Please design the body that carries every head of a skateboard hand tool. Datum: the point where its three axes cross.

- Y = ±40: steel sockets. Tail: 15.5 mm hexagon, 7.5 long, then 9 mm knurled spigot to 28 deep.
- X = 92: socket. 9 mm hexagon, 12 long, then 6 mm spigot to 18.
- Z = -27: bearing press. 16 mm hexagon, 4 long, then 9 mm spigot to 13.
- Z = 26.5 to 35.5: threading die, 25 mm across, rim notch 2 x 1 at -Y. An M4 screw in a 5.5 x 3.2 insert, flange 7.5, holds it from +Y at Z = 31. An 8 mm axle passes 10 mm behind it.
- T driver, removable by finger: 5.5 mm hexagon bar, 59 long, along Y through X 7, Z 6.5; 6 mm shank, 61 long, toward +X.

Loads: 200 N at X = 100 along Z; 6 N m about X and Z; 400 N on the press. Outdoors, dropped. 50,000 yearly.

Four tails, a die and a snap-in driver in one light piece, 50,000 times a year, point to injection moulding in PA6-GF30, with nothing machined afterwards.

The arms are cored from their ends. Hexagon seats are 0.05 to 0.07 mm under the tails, and three ribs in each hollow give way to the knurl. A keel deepens the 16.5 mm stem toward the crossbar, where 200 N bends it most.

The die sits on a ledge in a pocket 25.1 mm wide at its floor, with a rib for its notch. Behind it a 17.5 mm room takes axle and chips.

The driver's groove leans 45° so that bar and mould slide pass the 33.5 mm collar. Two lips overhang the shank by 0.4 mm each. They are about 12 mm long and 2.7 mm thick at the root, so they strain about 1.5 x 2.7 x 0.4 / 12² = 1.1 %. Slits free them to spread, and side recesses let a finger lift the shank.

CAD program (CadQuery, mm):

```python
"""Body."""

import cadquery as cq
from math import cos, hypot, radians, sin, sqrt, tan

DRAFT = 0.75
TAPER = tan(radians(DRAFT))
BLEND, EDGE = 1.5, 0.5
CROSS_D, CROSS_END = 25.5, 40
STEM_D, STEM_END = 16.5, 92
ARM_D, ARM_END = 23, 27
COLLAR_D, COLLAR_H, COLLAR_TOP = 33.5, 11, 36
NECK_D, NECK_TOP = 24, 23.5
KEEL_FROM, KEEL_FALL, KEEL_D, KEEL_ROOT_D = 50, 12, 15.5, 11  # a keel deepens the stem toward its root
HAUNCH_R = 6  # where the keel meets the arm
AXLE_ROOM_D = 17.5  # behind the die, for the axle's end and the chips
WALL = 1.8  # the least that stands between two cores
GROOVE_WALL = 2.7  # under the middle of the bar's groove, where the stem's bending enters the crossbar
BAR_AF = 5.5
SHANK_D = 6
LEAN = 45
OUT = cq.Vector(sin(radians(LEAN)), 0, cos(radians(LEAN)))
BAR_CENTRE = cq.Vector(7, 0, 6.5)
BAR_GROOVE_W, BAR_GROOVE_L, BAR_GROOVE_RIM = 6.8, 61, 2.3
STEM_GROOVE_W, STEM_GROOVE_RIM, RAMP_X, RIM_R = 6.6, 0.1, 73.5, 1
GROOVE_CENTRE = BAR_CENTRE + cq.Vector(0, 0, BAR_GROOVE_W / 2 - BAR_AF / 2 / cos(radians(30)))  # the bar rests on its lowest corner
ACROSS_BAR = cq.Plane(GROOVE_CENTRE, xDir=cq.Vector(-OUT.z, 0, OUT.x), normal=cq.Vector(0, 1, 0))
LEANING = cq.Plane(GROOVE_CENTRE, xDir=cq.Vector(OUT.z, 0, -OUT.x), normal=OUT)
FURROW_W, FURROW_FLOOR, FURROW_TO = 4.5, -2, 72.5  # cores the stem under the shank
FURROW_KNEE, FURROW_FALL = 47, 9  # it falls with the keel
HOLLOW_W, HOLLOW_R, HOLLOW_FROM, HOLLOW_TO = 4.4, 1.5, 1.5, 15  # cores the stem's root, along the lean
RECESS_X, RECESS_L, RECESS_Z, RECESS_R, RECESS_FALL = 55.5, 10.5, 5.5, 2.5, 5
LIP_FROM, LIP_TO, LIP_D, LIP_RISE, LIP_FLARE = 17, 21, 16.4, 1.2, 4.5
LIP_BARB, LIP_PRESS, BARB_R = 0.4, 0.04, 1  # the barb overhangs the shank and presses it down
LIP_SPAN, LIP_W, LIP_CORNER = 10.2, 9.6, 2  # at the root: over both fingers' backs; from the bar to their front; its radius
LIP_GAP, LIP_KNEE, LIP_SLOPE, LIP_TAPER = 6.2, 5.5, 20, 3  # each finger is thick at its root and thins toward its barb, so that it bends evenly
SLIT, SLIT_R, SLIT_FLOOR = 1.1, 0.53, -1.5  # frees each lip to spring off the mould's slide
FRONT_SLIT, BOWL_R, BOWL_SWEEP, BOWL_DROP = 2.9, 1.2, 5, 0.5  # before the lips it opens into a round bowl, and is no notch in the stem
LIP_FADE = 5  # beside the bowl the raised wall runs out into the stem without a step
DIE_D = 25
DIE_H = 9
NOTCH_W, NOTCH_DEPTH = 2, 1
POCKET_FLOOR_D, POCKET_MOUTH_D, DIE_SUNK = 25.1, 25.3, 0.5
NOTCH_KEY_H, NOTCH_KEY_PLAY = 7.5, 0.05  # a rib in the notch and the set screw turn the die
SCREW_D = 4
SCREW_L = 5
INSERT_D, INSERT_L, INSERT_SUNK = 5.5, 3.2, 0.85  # knurled brass insert, moulded in
INSERT_FLANGE_D, INSERT_FLANGE_H = 7.5, 0.8  # its flange lies inward and takes the screw's thrust
SHUT_OFF_W = 5.5  # a flat in the pocket's wall, where the mould's steel shuts the insert's inner end
DIE_Z = COLLAR_TOP - DIE_SUNK - DIE_H
SCREW_Z = DIE_Z + DIE_H / 2


class Tail:
    """What is pressed into an arm: a hexagon against turning, and beyond it a knurled spigot against prying and pulling."""

    def __init__(self, af, hex_l, spigot_d, length, fit):
        self.af = af
        self.hex_l = hex_l
        self.spigot_d = spigot_d
        self.length = length
        self.fit = fit  # interference on the flats and on the spigot's plain diameter


CROSS_TAIL = Tail(af=15.5, hex_l=7.5, spigot_d=9, length=28, fit=0.07)
DECK_TAIL = Tail(af=9, hex_l=12, spigot_d=6, length=18, fit=0.05)
PRESS_TAIL = Tail(af=16, hex_l=4, spigot_d=9, length=13, fit=0.07)
SEAT_ROUND = 0.15
RIB_SHARE, RIB_R = 0.28, 0.6  # three ribs, this share of the spigot wide, grip it and give way to its knurl
CORE_R = CROSS_TAIL.af / 2 + EDGE
LIP_PLANE = cq.Plane(GROOVE_CENTRE, normal=LEANING.xDir)
SLIT_X = LIP_W + SLIT / 2  # just before the lips, within the front slit; from LIP_PLANE
AXLE_AT = (
    cq.Location((0, CROSS_END, 0))
    * cq.Location((0, 0, 0), (1, 0, 0), -90)
    * cq.Location((0, 0, 0), (0, 0, 1), -LEAN)
)
DECK_AT = cq.Location((STEM_END, 0, 0), (0, 1, 0), 90)
PRESS_AT = cq.Location((0, 0, -ARM_END), (1, 0, 0), 180)
INSERT_Y = COLLAR_D / 2 - INSERT_SUNK
INSERT_AT = cq.Location((0, INSERT_Y, SCREW_Z), (1, 0, 0), -90)


def across_corners(af):
    return af / cos(radians(30))


def beyond(plane, offset=0):
    """All that lies on the side of a plane to which its normal points."""
    return cq.Workplane(plane).workplane(offset=offset).rect(4 * STEM_END, 4 * STEM_END).extrude(2 * STEM_END)


def leaning(x, z):
    """A plane across the lean, x down the stem and z outward from the groove's centre."""
    return cq.Plane(LEANING.toWorldCoords((x, 0, z)), xDir=LEANING.xDir, normal=LEANING.zDir)


def slant(x, draft=0):
    """A plane along OUT that crosses the shank's axis at x; its normal points down the stem."""
    angle = radians(LEAN + draft)
    return cq.Plane(cq.Vector(x, 0, BAR_CENTRE.z), normal=cq.Vector(cos(angle), 0, -sin(angle)))


def channel(workplane, width, rim, reach):
    """Section of a drafted, round-bottomed channel about the origin, open toward +Y; its edges round off above rim."""
    r = width / 2
    middle, end = radians(-(90 + DRAFT) / 2), radians(-DRAFT)
    return (
        workplane.moveTo(0, -r)
        .threePointArc((r * cos(middle), r * sin(middle)), (r * cos(end), r * sin(end)))
        .line(rim * TAPER, rim)
        .tangentArcPoint((RIM_R * sin(radians(45)), RIM_R))
        .line(reach * TAPER, reach)
        .hLineTo(0)
        .mirrorY()
    )


def make_block(plane, length, width, corner, height, taper):
    """A block with rounded corners that narrows from the plane upward, or widens if taper is negative."""
    inset = height * tan(radians(taper))
    foot = cq.Sketch().rect(length, width).vertices().fillet(corner)
    head = cq.Sketch().rect(length - 2 * inset, width - 2 * inset).vertices().fillet(corner - inset)
    return cq.Workplane(plane).placeSketch(foot, head.moved(cq.Location((0, 0, height)))).loft()


def make_slits():
    """The slit that runs behind both lips, and the bowl across their front."""
    floor = leaning(0, SLIT_FLOOR - BOWL_DROP)
    lip_foot = floor.toWorldCoords((0, LIP_SPAN / 2, 0)).toTuple()
    lips = make_block(floor, 2 * LIP_W, LIP_SPAN, LIP_CORNER, STEM_D, LIP_TAPER)
    return (
        make_block(floor, 2 * (LIP_W + FRONT_SLIT), LIP_SPAN + 2 * SLIT, BOWL_SWEEP, STEM_D, -DRAFT)
        .faces(cq.selectors.DirectionMinMaxSelector(OUT, False))
        .edges()
        .fillet(BOWL_R)
        .cut(lips)
        .edges(cq.selectors.NearestToPointSelector(lip_foot))
        .fillet(SLIT_R)
        .intersect(beyond(LIP_PLANE))
    )


def make_barbs():
    """The lips' round noses: the lead-in above, the barb below."""
    y = SHANK_D / 2 - LIP_BARB + BARB_R
    z = BAR_CENTRE.z + sqrt((SHANK_D / 2 + BARB_R - LIP_PRESS) ** 2 - y**2)
    return (
        cq.Workplane("YZ")
        .pushPoints([(y, z), (-y, z)])
        .circle(BARB_R)
        .extrude(LIP_TO)
        .intersect(beyond(slant(LIP_FROM, 2 * DRAFT)))
    )


def make_bar_room():
    end = cq.Plane(BAR_CENTRE + cq.Vector(0, BAR_GROOVE_L / 2, 0), normal=OUT * TAPER - cq.Vector(0, 1, 0))
    room = (
        channel(cq.Workplane(ACROSS_BAR), BAR_GROOVE_W, BAR_GROOVE_RIM, CROSS_D / 2)
        .extrude(BAR_GROOVE_L)
        .intersect(beyond(end))
        .mirror("XZ", union=True)
    )
    # The groove's rim stops short of the lips, and is no notch in them
    lips = (
        cq.Workplane(leaning(BAR_GROOVE_W / 2 / cos(radians(DRAFT)) + LIP_W / 2, 0))
        .rect(LIP_W, LIP_SPAN + SLIT)
        .extrude(CROSS_D / 2, taper=DRAFT)
    )
    return room.cut(lips)


def make_shank_room():
    """The shank rests on the two edges that the furrow leaves in this groove."""
    edge = FURROW_W / 2 + FURROW_W * TAPER
    centre = BAR_CENTRE.z - sqrt((SHANK_D / 2) ** 2 - edge**2) + sqrt((STEM_GROOVE_W / 2) ** 2 - edge**2)
    return (
        channel(cq.Workplane("YZ", origin=(0, 0, centre)), STEM_GROOVE_W, STEM_GROOVE_RIM, STEM_D / 2)
        .extrude(STEM_END)
        .cut(beyond(slant(RAMP_X, 2 * DRAFT)))
        .intersect(beyond(LIP_PLANE, SLIT_X))
    )


def make_lip_gap():
    """The room between the lips; below their knees it narrows under the shank."""
    half = LIP_GAP / 2
    top = half + STEM_D * TAPER
    return (
        cq.Workplane("YZ", origin=(0, 0, LIP_KNEE))
        .polyline([(0, -half / tan(radians(LIP_SLOPE))), (half, 0), (top, STEM_D), (-top, STEM_D), (-half, 0)])
        .close()
        .extrude(STEM_END)
        .intersect(beyond(LIP_PLANE, BAR_GROOVE_W / 2 - EDGE))
        .cut(beyond(LIP_PLANE, SLIT_X))
    )


def make_furrow():
    """Cores the stem under the shank and between the lips; it stops a wall short of the crossbar's core."""
    knee = cq.Workplane("YZ", origin=(FURROW_KNEE, 0, FURROW_FLOOR + FURROW_W / 2))
    level = channel(knee, FURROW_W, STEM_D, EDGE).extrude(STEM_END)
    fall = cq.Vector(-cos(radians(FURROW_FALL)), 0, -sin(radians(FURROW_FALL))) * FURROW_KNEE
    falling = cq.Solid.extrudeLinear(level.faces("<X").val(), fall)
    hollow = make_block(
        leaning((HOLLOW_FROM + HOLLOW_TO) / 2, -STEM_D), HOLLOW_TO - HOLLOW_FROM, HOLLOW_W, HOLLOW_R, 2 * STEM_D, -DRAFT
    )
    crossbar_wall = (
        cq.Workplane("XY")
        .box(2 * CROSS_D, 2 * STEM_D, 2 * CROSS_D)
        .edges("|Y")
        .fillet(WALL)
        .translate((CORE_R + WALL - CROSS_D, 0, BAR_CENTRE.z - SHANK_D / 2 - EDGE - CROSS_D))
    )
    return (
        level.union(falling)
        .cut(beyond(cq.Plane.XY(), BAR_CENTRE.z))
        .cut(beyond(slant(FURROW_TO, 2 * DRAFT)))
        .intersect(beyond(LIP_PLANE, SLIT_X))
        .union(hollow)
        .union(make_lip_gap())
        .cut(crossbar_wall)
    )


def make_groove():
    """All that the mould's leaning slide forms."""
    return make_bar_room().union(make_shank_room()).union(make_furrow()).cut(make_barbs()).union(make_slits())


def make_spigot_room(tail):
    return cq.Workplane("XY").circle((tail.spigot_d - tail.fit) / 2).extrude(-(tail.length + EDGE))


def ribbed_outline(tail, z, inset=0):
    """A hexagon at height z, drawn in by inset, with a rib in every other corner."""
    af, rib = tail.af - tail.fit, RIB_SHARE * tail.spigot_d
    corner = across_corners(af / 2 - inset)
    nose, side = tail.spigot_d / 2 - EDGE - inset, rib / 2 + inset
    root = corner - side * tan(radians(30))
    third = [(root, -side), (nose, -side), (nose, side), (root, side), (corner / 2, corner * sin(radians(60)))]
    points = []
    for turn in (0, 120, 240):
        c, s = cos(radians(turn)), sin(radians(turn))
        points += [cq.Vector(x * c - y * s, x * s + y * c, 0) for x, y in third]
    face = cq.Face.makeFromWires(cq.Wire.makePolygon(points, close=True))
    for reach, radius in (
        (hypot(nose, side), 0.4 * rib + inset),
        (hypot(root, side), RIB_R - inset),
        (corner, SEAT_ROUND * af - inset),
    ):
        face = face.fillet2D(radius, [v for v in face.Vertices() if abs(v.Center().Length - reach) < 1e-4])
    return face.outerWire().moved(cq.Location((0, 0, z)))


def make_seat(tail, length):
    """A core that hangs from z = 0: the hexagon's seat, then a drafted hollow whose three ribs grip the spigot."""
    af, depth = tail.af - tail.fit, tail.hex_l + EDGE
    hollow = cq.Solid.makeLoft(
        [ribbed_outline(tail, -depth), ribbed_outline(tail, -length, (length - depth) * TAPER)]
    )
    return (
        cq.Workplane("XY")
        .polygon(6, across_corners(af))
        .extrude(-depth)
        .edges("|Z")
        .fillet(SEAT_ROUND * af)
        .union(hollow)
        .union(make_spigot_room(tail))
    )


def groove_wall(length, thickness):
    """The plastic that a core leaves standing round the bar's groove."""
    r = BAR_GROOVE_W / 2 + thickness
    return (
        cq.Workplane(ACROSS_BAR)
        .moveTo(-r, 0)
        .threePointArc((0, -r), (r, 0))
        .lineTo(r, CROSS_D)
        .lineTo(-r, CROSS_D)
        .close()
        .extrude(length, taper=DRAFT)
        .mirror("XZ", union=True)
    )


def make_cross_room():
    """Socket seat and core of the crossbar's +Y end."""
    length = CROSS_END - CROSS_TAIL.hex_l - EDGE
    return (
        cq.Workplane(obj=make_seat(CROSS_TAIL, CROSS_END + EDGE).val().moved(AXLE_AT))
        .cut(groove_wall(length, GROOVE_WALL))
        .union(make_spigot_room(CROSS_TAIL).val().moved(AXLE_AT))
    )


def make_boss_rooms():
    """The die's pocket with the blind room behind it, and the seat of the bearing press."""
    pocket = cq.Solid.makeCone(POCKET_FLOOR_D / 2, POCKET_MOUTH_D / 2, DIE_H + DIE_SUNK, cq.Vector(0, 0, DIE_Z))
    axle_room = cq.Solid.makeCone(AXLE_ROOM_D / 2 - DIE_Z * TAPER, AXLE_ROOM_D / 2, DIE_Z)
    return (
        cq.Workplane(obj=pocket)
        .union(axle_room)
        .union(make_seat(PRESS_TAIL, ARM_END - WALL).val().moved(PRESS_AT))
        .cut(cq.Workplane("XZ").circle(CORE_R + WALL).extrude(CROSS_END, both=True))
        .cut(groove_wall(AXLE_ROOM_D, WALL + RIM_R))
    )


def make_stem_room():
    """The deck socket's seat, which runs on under the groove's ramp."""
    seat = make_seat(DECK_TAIL, 2 * DECK_TAIL.length).val().moved(DECK_AT)
    return cq.Workplane(obj=seat).intersect(beyond(slant(RAMP_X), WALL))


def make_arm():
    """The bearing press's arm, with the keel that leads the stem's bending into it."""
    keel = cq.Solid.makeCone(KEEL_D / 2, KEEL_ROOT_D / 2, KEEL_FROM).moved(
        cq.Location((KEEL_FROM, 0, 0), (0, 1, 0), -90 - KEEL_FALL)
    )
    post = cq.Workplane("XY").circle(ARM_D / 2).extrude(ARM_END, both=True).rotate((0, 0, 0), (0, 0, 1), 180)
    haunch = cq.selectors.BoxSelector(
        (0, -ARM_D, EDGE - ARM_END), (ARM_D / 2 + EDGE, ARM_D, ARM_END - EDGE), boundingbox=True
    )
    return (
        cq.Workplane("YZ")
        .circle(STEM_D / 2)
        .extrude(STEM_END)
        .union(keel)
        .union(post)
        .edges(haunch)
        .fillet(HAUNCH_R)
        .cut(beyond(cq.Plane.XY()))
    )


def rounds_crossbar(edge):
    """Whether an edge lies where the stem, the arm or the neck leaves the crossbar."""
    p = edge.positionAt(0.5)
    radius = CROSS_D / 2 + (CROSS_END - p.y) * TAPER
    return abs(p.y) < CROSS_D / 2 and abs(hypot(p.x, p.z) - radius) < 0.01


def rounds_recess(edge):
    """Whether an edge lies where the recess opens in the stem's skin."""
    p = edge.positionAt(0.5)
    return p.z > EDGE and abs(p.x - RECESS_X) < RECESS_L and abs(hypot(p.y, p.z) - STEM_D / 2) < 0.01


def make_shell():
    """All of the body that is symmetric: the +Y half, mirrored."""
    lips = cq.Solid.makeCone(LIP_D / 2 + LIP_TO * tan(radians(LIP_FLARE)), LIP_D / 2, LIP_TO).moved(
        cq.Location((0, 0, LIP_RISE), (0, 1, 0), 90)
    )
    fade = cq.Solid.makeCone(LIP_D / 2, STEM_D / 2 - LIP_RISE - EDGE, LIP_FADE).moved(
        cq.Location((LIP_TO, 0, LIP_RISE), (0, 1, 0), 90)
    )
    neck = cq.Workplane("XY").circle(NECK_D / 2).extrude(NECK_TOP).rotate((0, 0, 0), (0, 0, 1), -90)
    crossbar = cq.Solid.makeCone(CROSS_D / 2 + 2 * CROSS_END * TAPER, CROSS_D / 2, 2 * CROSS_END).moved(
        cq.Location((0, -CROSS_END, 0), (1, 0, 0), -90)
    )
    collar = (
        cq.Workplane("XZ")
        .polyline(
            [
                (0, NECK_TOP),
                (NECK_D / 2, NECK_TOP),
                (COLLAR_D / 2, COLLAR_TOP - COLLAR_H),
                (COLLAR_D / 2, COLLAR_TOP),
                (0, COLLAR_TOP),
            ]
        )
        .close()
        .revolve(360, (0, 0, 0), (0, 1, 0))
        .edges("%CIRCLE")
        .edges(cq.selectors.RadiusNthSelector(-1))
        .fillet(EDGE)
    )
    recess_side = cq.Plane(
        cq.Vector(RECESS_X, -STEM_D / 2, RECESS_Z + STEM_D / 2), xDir=cq.Vector(1, 0, 0), normal=cq.Vector(0, 1, 0)
    )
    recess = make_block(recess_side, RECESS_L, STEM_D, RECESS_R, STEM_D, -RECESS_FALL)
    return (
        cq.Workplane("YZ")
        .circle(STEM_D / 2)
        .extrude(STEM_END)
        .union(make_arm())
        .union(lips)
        .union(fade)
        .union(neck)
        .union(crossbar)
        .edges()
        .filter(rounds_crossbar)
        .fillet(BLEND)
        .faces(">X or >Y")
        .edges()
        .fillet(EDGE)
        .union(collar)
        .cut(recess)
        .edges()
        .filter(rounds_recess)
        .fillet(2 * EDGE)
        .cut(make_groove())
        .cut(make_cross_room())
        .cut(make_boss_rooms())
        .cut(make_stem_room())
        .intersect(beyond(cq.Plane(cq.Vector(0, 0, 0), normal=cq.Vector(0, 1, 0))))
        .mirror("XZ", union=True)
    )


def make_notch_key():
    return (
        cq.Workplane("XY")
        .box(
            NOTCH_W - 2 * NOTCH_KEY_PLAY,
            2 * (NOTCH_DEPTH - NOTCH_KEY_PLAY),
            NOTCH_KEY_H,
            centered=(True, True, False),
        )
        .translate((0, -DIE_D / 2, DIE_Z))
    )


def make_screw_hole():
    """The room of the insert and its flange, and of the screw that runs through them."""
    inner_end = (0, 0, -INSERT_L)
    hole = (
        cq.Workplane("XY", origin=inner_end)
        .circle(INSERT_D / 2)
        .extrude(INSERT_L + 2 * INSERT_SUNK)
        .union(cq.Workplane("XY", origin=inner_end).circle(INSERT_FLANGE_D / 2).extrude(INSERT_FLANGE_H))
        .union(cq.Workplane("XY").circle(SCREW_D / 2).extrude(-SCREW_L))
    )
    return cq.Workplane(obj=hole.val().moved(INSERT_AT))


def make_shut_off():
    return (
        cq.Workplane("XY")
        .box(SHUT_OFF_W, INSERT_Y - INSERT_L, DIE_H + DIE_SUNK, centered=(True, False, False))
        .translate((0, 0, DIE_Z))
    )


# The finished body's own Z runs along the lean, as its lips do
result = (
    make_shell()
    .union(make_notch_key())
    .cut(make_screw_hole())
    .cut(make_shut_off())
    .rotate((0, 0, 0), (0, 1, 0), -LEAN)
)
```
